- A strut in a suspension arm of a rover. It joins the arm's pivot bar to the eye block at the wheel end.
- Datum: the pivot axis is x = 0, the upright plane through the wheel's axle y = 0.
- Pivot bar: 8 mm square steel, near face at x = 4.
- Eye block: steel, 12 mm high, back face at x = 186.5, from y = 44.5 to 55.5.
- Free width: rubber spring strands reach out to y = 44.6, and a second rod on the same eye begins at y = 49.8.
- Load: about 1.2 kN along the strut, either way, when the wheel hits its stop.
- Sand and stones; it mustn't rust.
- 16 a year.

Between the two faces lie 182.5 mm, and that is the length, sawn square from 5 mm round rod. S235 welds without preheating, and the whole arm is zinc-plated after welding.

Buckling sets the diameter. With pinned ends a 5 mm rod bears π² × 210 000 × 30.7 / 182.5² = 1.9 kN, against 1.2 kN. A 4 mm rod would buckle at 0.78 kN. A 6 mm rod doesn't fit the 5.2 mm between the strands and the second rod.

The ends stay plain, with no mitre or thread, because the strut meets both faces squarely and is welded there.

The model, in FreeCAD:

```python
"""Wishbone leg. It lies along z, which is the brief's x: z = 0 is the pivot bar's face at x = 4, and the rod's axis is at y = 47.25."""

import math
import FreeCAD as App
import Part
from FreeCAD import Vector

TYRE_R = 155
PIVOT_X, PIVOT_Z, PIN_X, LINK_GAP = 97, 99, 293, 84
LINK_RISE = TYRE_R - LINK_GAP / 2 - PIVOT_Z
LINK = math.hypot(PIN_X - PIVOT_X, LINK_RISE)
ROD_D = 5
BAR = 8
EYE_BACK = 10

BRACE_RUN = LINK - EYE_BACK - BAR / 2
d = ROD_D
length = BRACE_RUN

result = Part.makeCylinder(d / 2, length, Vector(0, 0, 0), Vector(0, 0, 1))
Part.show(result)
```
